A four-wheel pool cleaner needs a right-hand side frame to carry two wheels and the gears that join them. Datum: cleaner's middle and floor; (x, z) in mm, y outward.

- Deck at y = 123: 3.5 screws at (±55, 87.5), (±104, 79), (±104, 106); a peg hole of 4.1 at (−78, 87.5), and a slot at (78, 87.5).
- Wheels at (±135, 45): hub bores taper from 12.3 at y = 131.5 to 11.5 at 174.7. One may take 50 N at y = 165.5. A cap holds each wheel on, with a 5.5 screw into the axle's tip at y = 175 and two keys, 2.8 wide and 1.7 deep, 4.8 above and below the axis.
- Five gears at (±91, 73.6), (±45.5, 117.2), (0, 73.6), from y = 143; their bushes, 8 bore, screw down at y = 149.3.
- Flanged bushes, 13 outside and 6.3 long: brush drives at (±148.3, 27.8), flange seat y = 129.5; drive shaft at (−24.1, 165.1), seat y = 141. Under each flange a lug, 2 wide and 1.6 deep, reaches 9 from the axis: upward at the brushes, toward +x at the drive shaft.
- Inside, a latch lever with an 8.25 bore swings 130° between stops about (0, 73.6). When it is locked, the 3.2 nose of its spring finger rests at (49.6, 76.2), behind a post.
- Outside hangs the shell, its hem at z = 19.5 between the wheels; a skirt runs out close to it.
- Chlorinated water, sand; must drain. 60,000 a year.

Every axis here is parallel, so one ABS moulding, drawn along them, can form all the axles, posts and seats in true relation to each other. Separate steel axles would add parts and joints.

The plate is 2.5 mm thick and deepens into a cup behind each wheel. Ribs 1.9 mm thick and 5.3 mm high run between the axles and gear posts.

Each stub axle is 12 mm at its root and cored from behind to about 7 mm, which leaves a 2.5 mm wall that cools without sinks. With 50 N at 34 mm, the stress is 1,715 N mm / 149 mm³ = 11.5 MPa, well inside what ABS carries. Crossed ribs steady each gear post, and their ends set the gear's inner stop.

On the inner face stand the latch's pivot, two stops and two posts, as well as the two pegs for the deck. The latch's finger locks behind the post at x = 47; the other stands idle. Water and sand leave the cups over their open outer edge, toward which the lower walls fall by 1°. The slots round the axles only help, as they end about 20 mm above the cups' lowest point.

The model, in FreeCAD:

```python
"""Right frame."""

import math
import FreeCAD as App
import Part
from FreeCAD import Vector

WALL = 2.5
DRAFT = 1.0
PIN_DRAFT = 0.5


def polar(r, angle, centre=(0, 0)):
    return centre[0] + r * math.cos(math.radians(angle)), centre[1] + r * math.sin(math.radians(angle))


def slope(angle):
    return math.tan(math.radians(angle))


WHEEL_X, WHEEL_R = 135, 45
TYRE_STRETCH = 1
RIM_R = 39.5
HUB_BACK_Y = 131.5
AXLE_D, AXLE_TIP_Y, AXLE_PLAY = 12, 175, 0.3
FRAME_Y, CUP_Y, CUP_R, LOBE_R = 123, 151, 32, 14.5
TYRE_GROWTH = TYRE_STRETCH * RIM_R / WHEEL_R  # the tread stands out this much more once the tyre is stretched on
BELT_Y = 133.2
SLEEVE_D, SLEEVE_Y, SLEEVE_FLANGE, SLEEVE_FLANGE_R = 13, 129.5, 1.5, 10.5
BRUSH_REACH, BRUSH_R, BRUSH_PRESS = 21.75, 30, 1.3  # the bristles bend by this on the floor
BRUSH_ANGLE = math.degrees(math.asin((WHEEL_R + TYRE_GROWTH - BRUSH_R + BRUSH_PRESS) / BRUSH_REACH))
BRUSH_X, BRUSH_Z = polar(BRUSH_REACH, -BRUSH_ANGLE, (WHEEL_X, WHEEL_R))
MODULE = 1.5
HUB_TEETH, SIDE_TEETH = 28, 42
CROSS_TEETH = 28
TRAIN_Y, TRAIN_ANGLE = 143, 33
POST_D = 8
POST_Y = 149.3
END_GEAR = polar(MODULE * (HUB_TEETH + SIDE_TEETH) / 2, TRAIN_ANGLE, (-WHEEL_X, WHEEL_R))
HIGH_GEAR = (END_GEAR[0] / 2, END_GEAR[1] + math.sqrt((MODULE * SIDE_TEETH) ** 2 - (END_GEAR[0] / 2) ** 2))
SIDE_GEARS = [END_GEAR, HIGH_GEAR, (0, END_GEAR[1]), (-HIGH_GEAR[0], HIGH_GEAR[1]), (-END_GEAR[0], END_GEAR[1])]
CROSS_X, SHAFT_Z = polar(MODULE * (CROSS_TEETH + SIDE_TEETH) / 2, 66, HIGH_GEAR)
LUG_W, LUG_L, LUG_PLAY, SEAT_PLAY = 2, 1.6, 0.3, 0.15  # a lug keeps each bush from turning in its seat
SPAN_PLAY = 0.5  # at each end of what runs from frame to frame
LATCH_Z = END_GEAR[1]
LATCH_DIP = 25
LATCH_W = 9
LATCH_SEAT_Y = 116
STOP_R = 42
STOP_D = 7.5
CATCH_R = 49.5
CATCH_ARC = 28
CATCH_NOSE_D = 3.2
CATCH_LIFT = 1
DETENT_D = 4.5
FRAME_SCREW_Z, FRAME_LUGS_X, FRAME_PEGS_X = 87.5, (-55, 55), (-78, 78)
BRACKET_X, BRACKET_Z = 104, (79, 106)  # two screws above each other keep the frames from splaying
FRAME_SCREWS = [(x, FRAME_SCREW_Z) for x in FRAME_LUGS_X] + [(s * BRACKET_X, z) for s in (-1, 1) for z in BRACKET_Z]
RIB_T, RIB_H, AXLE_RIBS = 1.9, 5.3, 3.6
SKIRT_Z, SKIRT_HALF, SKIRT_NOTCHES, NOTCH_PITCH = 20, 84, 5, 25.5


def pins(d, y0, y1, at=((0, 0),), draft=PIN_DRAFT):
    """Round bosses or core pins, d across at y0 and narrowing toward y1."""
    h, way = abs(y1 - y0), Vector(0, math.copysign(1, y1 - y0), 0)
    roots = [Vector(x, y0, z) for x, z in at]
    return [Part.makeCone(d / 2, d / 2 - h * slope(draft), h, root, way) if draft else Part.makeCylinder(d / 2, h, root, way) for root in roots]


def corner(a, b, c, r):
    """Start, middle and end of the arc that rounds the corner b between a and c."""
    u, v = (a - b).normalize(), (c - b).normalize()
    half = u.getAngle(v) / 2
    middle = (u + v).normalize()
    return b + u * (r / math.tan(half)), b + middle * (r / math.sin(half) - r), b + v * (r / math.tan(half))


def arc(centre, start, end):
    """Start, middle and end of the shorter arc round the centre."""
    middle = (start + end - centre * 2).normalize()
    return start, centre + middle * (start - centre).Length, end


def closed(parts):
    """The edges of a profile through single points and arcs, with lines between them."""
    edges = []
    for part, after in zip(parts, parts[1:] + parts[:1]):
        if len(part) == 3:
            edges.append(Part.Arc(*part).toShape())
        if (after[0] - part[-1]).Length > 1e-6:
            edges.append(Part.LineSegment(part[-1], after[0]).toShape())
    return edges


def outline(points, r=0):
    """A side profile through the corners (x, z), counterclockwise, rounded by r."""
    p = [Vector(x, 0, z) for x, z in points]
    return closed([corner(p[k - 1], p[k], p[(k + 1) % len(p)], r) if r else (p[k],) for k in range(len(p))])


def rounded(length, width, r, at=(0, 0), angle=0):
    c, s = polar(1, angle)
    corners = [(-length / 2, -width / 2), (length / 2, -width / 2), (length / 2, width / 2), (-length / 2, width / 2)]
    return outline([(at[0] + x * c - z * s, at[1] + x * s + z * c) for x, z in corners], r)


def grown(profile, by):
    """A profile of lines and arcs, grown all round."""

    def outward(edge, u):
        return Vector(0, 1, 0).cross(edge.tangentAt(u))

    points = []
    for before, edge in zip(profile[-1:] + profile[:-1], profile):
        n0, n1 = outward(before, before.LastParameter), outward(edge, edge.FirstParameter)
        points.append(edge.valueAt(edge.FirstParameter) + (n0 + n1) * (by / (1 + n0.dot(n1))))
    edges = []
    for edge, a, b in zip(profile, points, points[1:] + points[:1]):
        if isinstance(edge.Curve, Part.Circle):
            u = (edge.FirstParameter + edge.LastParameter) / 2
            edges.append(Part.Arc(a, edge.valueAt(u) + outward(edge, u) * by, b).toShape())
        else:
            edges.append(Part.LineSegment(a, b).toShape())
    return edges


def prism(profile, y0, y1, draft=0):
    """The side profile drawn from y0 to y1, narrowing by the draft."""
    near = [edge.translated(Vector(0, y0, 0)) for edge in profile]
    base = Part.Face(Part.Wire(near))
    if not draft:
        return base.extrude(Vector(0, y1 - y0, 0))
    far = [edge.translated(Vector(0, y1, 0)) for edge in grown(profile, -abs(y1 - y0) * slope(draft))]
    faces = [base, Part.Face(Part.Wire(far))]
    for e, f in zip(near, far):
        a, b = e.valueAt(e.FirstParameter), e.valueAt(e.LastParameter)
        c, d = f.valueAt(f.FirstParameter), f.valueAt(f.LastParameter)
        if isinstance(e.Curve, Part.Circle):
            sweep = math.degrees(e.LastParameter - e.FirstParameter)
            faces.append(Part.LineSegment(a, c).toShape().revolve(e.Curve.Center, e.Curve.Axis, sweep))
        else:
            faces.append(Part.Face(Part.makePolygon([a, b, d, c, a])))
    return Part.makeSolid(Part.makeShell(faces))


COUPLING_LUG = (SLEEVE_D / 2 - 1, 9)
KEY_R, KEY_W, KEY_H = 4.8, 3, 2
AXLES = [(s * WHEEL_X, WHEEL_R) for s in (-1, 1)]
BRUSHES = [(s * BRUSH_X, BRUSH_Z) for s in (-1, 1)]
CROSS_BOSS_Y, SLEEVE_L = TRAIN_Y - SPAN_PLAY - SLEEVE_FLANGE, SLEEVE_Y - FRAME_Y
FRAME_TOP_Y, SKIRT_TOP_Z = 139, 37.5


def lug_notch(at, y, angle=0):
    """The notch for the lug under a bush's flange, at the angle from +x toward +z."""
    r0, r1 = COUPLING_LUG
    width = LUG_W + LUG_PLAY
    notch = Part.makeBox(r1 + LUG_PLAY - r0, LUG_L + 3 * LUG_PLAY, width, Vector(r0, -LUG_L - LUG_PLAY, -width / 2))
    notch.rotate(Vector(0, 0, 0), Vector(0, 1, 0), -angle)
    notch.translate(Vector(at[0], y, at[1]))
    return notch


def frame_outline():
    """Two gear cups and the plate between them, from the side."""
    lower = [(SKIRT_HALF - 12, SKIRT_Z), (SKIRT_HALF, SKIRT_Z + 5), (SKIRT_HALF + 6, 30), (WHEEL_X - 20, 26), (WHEEL_X - 6, 40), (WHEEL_X - 6, 97), (BRACKET_X + 12, BRACKET_Z[1] + 9)]
    upper = [(62, 134), (CROSS_X + 40, 134), (CROSS_X + 14, SHAFT_Z + 14), (CROSS_X - 16, SHAFT_Z + 14)]
    r = 4
    low = [Vector(x, 0, z) for x, z in lower]
    high = [Vector(x, 0, z) for x, z in upper]
    cup, lobe = Vector(WHEEL_X, 0, WHEEL_R), Vector(BRUSH_X, 0, BRUSH_Z)

    def mirrored(p):
        return Vector(-p.x, 0, p.z)

    def into_cup(a, b, side):
        """Centre of the fillet where the line from a to b meets the cup, and its end on the line."""
        u = (b - a).normalize()
        out = Vector(0, 1, 0).cross(u) * (side * r)
        d = cup - a - out
        along = d.dot(u)
        foot = a + u * (along - math.sqrt((CUP_R + r) ** 2 - (d.dot(d) - along**2)))
        return foot + out, foot

    def on_cup(c):
        return cup + (c - cup) * (CUP_R / (CUP_R + r))

    def on_lobe(c):
        return lobe + (c - lobe) * (LOBE_R / (LOBE_R + r))

    c1, foot1 = into_cup(low[2], low[3], 1)
    c4, foot4 = into_cup(low[5], low[4], -1)
    spread = math.degrees(math.acos(((CUP_R + r) ** 2 + BRUSH_REACH**2 - (LOBE_R + r) ** 2) / (2 * (CUP_R + r) * BRUSH_REACH)))
    c2, c3 = [Vector(x, 0, z) for x, z in (polar(CUP_R + r, -BRUSH_ANGLE + s * spread, (WHEEL_X, WHEEL_R)) for s in (-1, 1))]
    half = [
        corner(mirrored(low[0]), low[0], low[1], r),
        corner(low[0], low[1], low[2], r),
        corner(low[1], low[2], low[3], r),
        arc(c1, foot1, on_cup(c1)),
        arc(cup, on_cup(c1), on_cup(c2)),
        arc(c2, on_cup(c2), on_lobe(c2)),
        arc(lobe, on_lobe(c2), on_lobe(c3)),
        arc(c3, on_lobe(c3), on_cup(c3)),
        arc(cup, on_cup(c3), on_cup(c4)),
        arc(c4, on_cup(c4), foot4),
        corner(low[4], low[5], low[6], r),
    ]
    top = [low[5], low[6], *high, mirrored(low[6]), mirrored(low[5])]
    top = [corner(a, b, c, r) for a, b, c in zip(top, top[1:], top[2:])]
    return closed(half + top + [tuple(mirrored(p) for p in part[::-1]) for part in half[::-1]])


def frame_recesses(grow=0.0):
    """The two steps in the frame's inner face that give fingers room at the latch."""
    first = outline([(-WHEEL_X + 14, 0), (WHEEL_X - 14, 0), (WHEEL_X - 14, 32), (SKIRT_HALF, 54), (-SKIRT_HALF, 54), (-WHEEL_X + 14, 32)], 4)
    second = rounded(2 * (SKIRT_HALF - WALL), 2 * (SKIRT_TOP_Z - WALL), 2)
    return [prism(grown(f, grow) if grow else f, FRAME_Y - 1 + grow, y + grow, DRAFT) for f, y in ((first, 137.5), (second, CUP_Y - WALL))]


def above_frame():
    """What is taken off the frame's rim where the side gears run over it."""
    points = [(CUP_Y, 78), (FRAME_TOP_Y, 84), (FRAME_TOP_Y, 230), (220, 230), (220, 78), (CUP_Y, 78)]
    return Part.Face(Part.makePolygon([Vector(-220, y, z) for y, z in points])).extrude(Vector(440, 0, 0))


def skirt_notches():
    return [prism(rounded(6.5, 18, 1, (NOTCH_PITCH * (k - (SKIRT_NOTCHES - 1) / 2), SKIRT_Z)), CUP_Y - 6, CUP_Y + 11, 3) for k in range(SKIRT_NOTCHES)]


def latch_stops():
    angle = LATCH_DIP - math.degrees(math.asin((LATCH_W + STOP_D) / 2 / STOP_R))
    return [polar(STOP_R, a, (0, LATCH_Z)) for a in (180 + angle, -angle)]


CATCH_NOSE_R = CATCH_R + 0.2
DETENT_R = CATCH_NOSE_R - (CATCH_NOSE_D + DETENT_D) / 2 + CATCH_LIFT


def detents():
    """Two posts; the latch's finger lies behind one of them when locked."""
    touch = (CATCH_NOSE_D + DETENT_D) / 2
    angle = LATCH_DIP - CATCH_ARC + math.degrees(math.acos((CATCH_NOSE_R**2 + DETENT_R**2 - touch**2) / (2 * CATCH_NOSE_R * DETENT_R)))
    return [polar(DETENT_R, a, (0, LATCH_Z)) for a in (180 + angle, -angle)]


def make_right_frame():
    face, floor = frame_outline(), FRAME_Y + WALL

    room = prism(grown(face, -WALL), CUP_Y, floor, DRAFT)
    room = room.cut(frame_recesses(WALL))
    ribs = [rounded(RIB_T, 220, 0, (s * x, 100)) for x in (WHEEL_X - AXLE_RIBS, 114, END_GEAR[0], HIGH_GEAR[0]) for s in (1, -1)] + [rounded(RIB_T, 220, 0, (0, 100))]
    ribs += [rounded(RIB_T, 2 * CUP_R, 0, (s * (WHEEL_X + AXLE_RIBS), WHEEL_R + CUP_R)) for s in (1, -1)]
    ribs += [rounded(BRUSH_REACH, RIB_T, 0, ((x + u) / 2, (z + v) / 2), math.copysign(BRUSH_ANGLE, -x)) for (x, z), (u, v) in zip(AXLES, BRUSHES)]
    ribs += [rounded(400, RIB_T, 0, (0, z)) for z in (WHEEL_R, END_GEAR[1], HIGH_GEAR[1])]
    room = room.cut([prism(rib, floor, floor + RIB_H, PIN_DRAFT) for rib in ribs])

    steps = [(SKIRT_HALF - 12.7 + 4 * (k // 2), SKIRT_Z + 0.3 + 1.6 * ((k + 1) // 2)) for k in range(7)]
    half = [*steps, (SKIRT_HALF - 0.7, SKIRT_TOP_Z - 1), (SKIRT_HALF - 3.2, SKIRT_TOP_Z - 1), (SKIRT_HALF - 3.2, SKIRT_Z + 7), (SKIRT_HALF - 13.5, SKIRT_Z + 3)]
    skirt = prism(outline([*half, *((-x, z) for x, z in half[::-1])]), CUP_Y, 177, PIN_DRAFT)
    points = [Vector(x, y, -60) for x, y in ((-90, 165.4), (-55, 170.7), (0, 173.6), (50, 174.4), (90, 173.4))]
    edge = Part.BSplineCurve()
    edge.interpolate(points)
    sides = Part.makePolygon([points[-1], Vector(90, 0, -60), Vector(-90, 0, -60), points[0]])
    skirt = skirt.common(Part.Face(Part.Wire([edge.toShape(), *sides.Edges])).extrude(Vector(0, 0, 120)))

    frame = prism(face, CUP_Y, FRAME_Y, DRAFT)
    frame = frame.cut([room, above_frame()])
    frame = frame.cut(frame_recesses())
    frame = frame.fuse(skirt)
    # stub axles, bearing seats and gear posts
    frame = frame.fuse(pins(15, FRAME_Y + 1, HUB_BACK_Y - AXLE_PLAY, AXLES) + pins(17.6, FRAME_Y + 1, SLEEVE_Y, BRUSHES) + pins(17.8, FRAME_Y + 1, CROSS_BOSS_Y, [(CROSS_X, SHAFT_Z)]))
    frame = frame.cut(pins(2 * SLEEVE_FLANGE_R + 1, SLEEVE_Y, BELT_Y, BRUSHES, 0))
    frame = frame.fuse(pins(AXLE_D, HUB_BACK_Y - AXLE_PLAY, AXLE_TIP_Y, AXLES) + pins(POST_D + 0.35, FRAME_Y + 1, POST_Y, SIDE_GEARS))
    for size in ((18, 1.9), (1.9, 18)):
        frame = frame.fuse([prism(rounded(*size, 0, at), FRAME_Y + 1, TRAIN_Y - 0.3, PIN_DRAFT) for at in SIDE_GEARS])
    # inner face: latch pivot, its stops, and pegs into the deck
    frame = frame.fuse(pins(8, FRAME_Y, LATCH_SEAT_Y, [(0, LATCH_Z)]) + pins(STOP_D, FRAME_Y, LATCH_SEAT_Y + 2, latch_stops()) + pins(4, FRAME_Y, FRAME_Y - 4, [(x, FRAME_SCREW_Z) for x in FRAME_PEGS_X], 2))
    frame = frame.fuse(pins(DETENT_D, FRAME_Y, LATCH_SEAT_Y + 2, detents()))
    frame = frame.removeSplitter()
    frame = frame.cut(pins(7.2, FRAME_Y, 154.5, AXLES))  # the axles are cored from behind
    frame = frame.cut(pins(4.8, FRAME_Y, 128.5, [at for at in SIDE_GEARS if at[0]]))
    frame = frame.cut(pins(4.5, AXLE_TIP_Y, 157, AXLES) + pins(2.9, POST_Y, 130.5, SIDE_GEARS) + pins(3.4, LATCH_SEAT_Y, 128.8, [(0, LATCH_Z)]) + pins(STOP_D - 4.2, LATCH_SEAT_Y + 2, FRAME_Y, latch_stops()))
    frame = frame.cut([prism(rounded(KEY_W, 3, 0, (x, z + s * (KEY_R + 0.7))), AXLE_TIP_Y, AXLE_TIP_Y - KEY_H) for x, z in AXLES for s in (1, -1)])
    frame = frame.cut(pins(SLEEVE_D + SEAT_PLAY, FRAME_Y, SLEEVE_Y, BRUSHES, 0) + pins(SLEEVE_D + SEAT_PLAY, CROSS_BOSS_Y, CROSS_BOSS_Y - SLEEVE_L, [(CROSS_X, SHAFT_Z)], 0))
    notches = [lug_notch(at, SLEEVE_Y, 90) for at in BRUSHES]
    frame = frame.cut([*notches, lug_notch((CROSS_X, SHAFT_Z), CROSS_BOSS_Y)])
    frame = frame.cut(pins(SLEEVE_D + 0.8, FRAME_Y, CROSS_BOSS_Y - SLEEVE_L, [(CROSS_X, SHAFT_Z)]))
    frame = frame.cut(pins(3.9, FRAME_Y, floor, FRAME_SCREWS, 0))
    # slots round the axles help to drain the cups; at assembly, pins through them hold open the belt from wheel to brush while the wheel goes on
    slots = [rounded(length, 3.5, 1.7, polar(r, 90 + s * a, at), 90 + s * a) for s, at in zip((-1, 1), AXLES) for a, r, length in ((-45, 14, 8), (45, 14, 8), (130, 11.5, 5))]
    frame = frame.cut([prism(slot, FRAME_Y, floor) for slot in slots] + skirt_notches())
    return frame.removeSplitter()


result = make_right_frame()
Part.show(result)
```
